An air filter and lubricator hangs on the outside of a cabinet's side panel, which is only 1.5 mm stainless sheet. This part backs the panel from inside, so that the sheet doesn't flex or tear at the screws.

- Datum: the midpoint between the unit's two M5 screws, which are 36 mm apart on a level line.
- The screws are M5 × 10, put in from inside. The unit's threads start at the panel's outer face and need at least 5 mm of engagement.
- Load: the unit weighs 0.83 kg and hangs about 50 mm out, plus tugs on its hose.
- An air tube passes through the panel 100 mm to one side of the datum and 25 mm below it, in a grommet 18 mm across. Keep clear of it.
- A frame rail lies 88 mm above the datum.
- Dry inside, wiped down outside. 60 a year.

The panel is weak only because the load enters it at two small points, so a flat plate that spreads the load is enough. I make it 140 by 100 mm, centred on the screws. Its edge is then 70 mm from the datum and the grommet starts at 91 mm, which leaves 21 mm. The top edge stays 38 mm under the rail.

Thickness is limited by the screw. A 10 mm screw through 3 mm of plate and 1.5 mm of panel leaves 5.5 mm in the unit's thread; a 4 mm plate would leave 4.5 mm, too little. So it is 3 mm, twice the panel's own thickness.

It is laser-cut from 304, like the panel, so the two don't corrode each other if damp gets between them. The two holes are 5.5 mm and the corners have a 5 mm radius. It needs no bends and no threads.

The part in CadQuery (millimetres):

```python
"""Air unit backer. x runs along the side panel from the cabinet's middle and y is the height above the floor,
so the midpoint between the screws is at (-337, 495). The face z = 3 lies against the panel."""

import cadquery as cq

CLEAR = {3: 3.4, 4: 4.5, 5: 5.5, 6: 6.6, 8: 9, 10: 11, 12: 13.5}  # ISO 273, medium

FRL_Y = -337
FRL_Z = 470
BACKER_T = 3

FRL_SCREWS = [(FRL_Y - 18, FRL_Z + 25), (FRL_Y + 18, FRL_Z + 25)]

screw_holes = cq.Workplane("XY").pushPoints(FRL_SCREWS).circle(CLEAR[5] / 2).extrude(BACKER_T)

result = (
    cq.Workplane("XY")
    .center(FRL_Y, FRL_Z + 25)
    .rect(140, 100)
    .extrude(BACKER_T)
    .edges("|Z")
    .fillet(5)
    .cut(screw_holes)
)
```
